- Holds a small square water bottle on the upright panel of a pump bay. The user lifts the bottle out from the front to refill it.
- Bottle: 34 × 34 mm with 5 mm corners, 86 mm tall with cap, about 80 g full.
- Datum: panel face, bottle's centreline, underside of the bottle.
- The panel has two M3 threads on the centreline, 18 and 44 mm up. Screws have button heads 1.7 mm high and are driven from the front.
- Always damp; salt and alkali may splash.
- The bottle must not slide out when the whole panel is pulled forward on its slides.
- 400 a year.

The bottle weighs little, so the rack is shaped by access and damp. Stainless 304 needs no coating at its cut edges, and 1.5 mm is ample for less than 1 N.

One flat blank folds into a back, two side wings and a floor with a front lip. The wings are 35 mm apart inside, 0.5 mm clear of the bottle on each side, and rise to 52 mm. They begin 5 mm above the floor, and the floor strip is only 26 mm wide, so the folds don't meet at the corners.

The lip is 12 mm high: enough to stop the bottle when the panel moves, and below the lower screw, so a driver passes over it. The inside depth of 38 mm leaves 4 mm over the bottle, room for the screw heads behind it. Laser cutting and folding need no dedicated tool at 400 a year.

The model, in CadQuery:

```python
"""Wash bottle rack."""

import cadquery as cq

SHEET = 1.5  # the sheet gauge; the inside bend radius is one thickness
BEND = 2 * SHEET  # the outside bend radius
M3_CLEAR = 3.4
RACK_SCREWS = [(0, 18), (0, 44)]

# back panel with two side walls
sides = (
    cq.Workplane("XY", origin=(0, 0, 5))
    .moveTo(19, -24)
    .lineTo(19, -BEND)
    .tangentArcPoint((-BEND, BEND))
    .lineTo(-19 + BEND, 0)
    .tangentArcPoint((-BEND, -BEND))
    .lineTo(-19, -24)
    .lineTo(-19 + SHEET, -24)
    .lineTo(-19 + SHEET, -BEND)
    .tangentArcPoint((SHEET, SHEET))
    .lineTo(19 - BEND, -SHEET)
    .tangentArcPoint((SHEET, -SHEET))
    .lineTo(19 - SHEET, -24)
    .close()
    .extrude(52 - 5)
)

# floor with a front lip and a back tab
floor = (
    cq.Workplane("YZ")
    .moveTo(-41, 12)
    .lineTo(-41, -SHEET + BEND)
    .tangentArcPoint((BEND, -BEND))
    .lineTo(-BEND, -SHEET)
    .tangentArcPoint((BEND, BEND))
    .lineTo(0, 30)
    .lineTo(-SHEET, 30)
    .lineTo(-SHEET, SHEET)
    .tangentArcPoint((-SHEET, -SHEET))
    .lineTo(-41 + BEND, 0)
    .tangentArcPoint((-SHEET, SHEET))
    .lineTo(-41 + SHEET, 12)
    .close()
    .extrude(13, both=True)
)

screw_holes = (
    cq.Workplane("XZ", origin=(0, 1, 0))
    .pushPoints(RACK_SCREWS)
    .circle(M3_CLEAR / 2)
    .extrude(SHEET + 2)
)

result = sides.union(floor).cut(screw_holes)
```
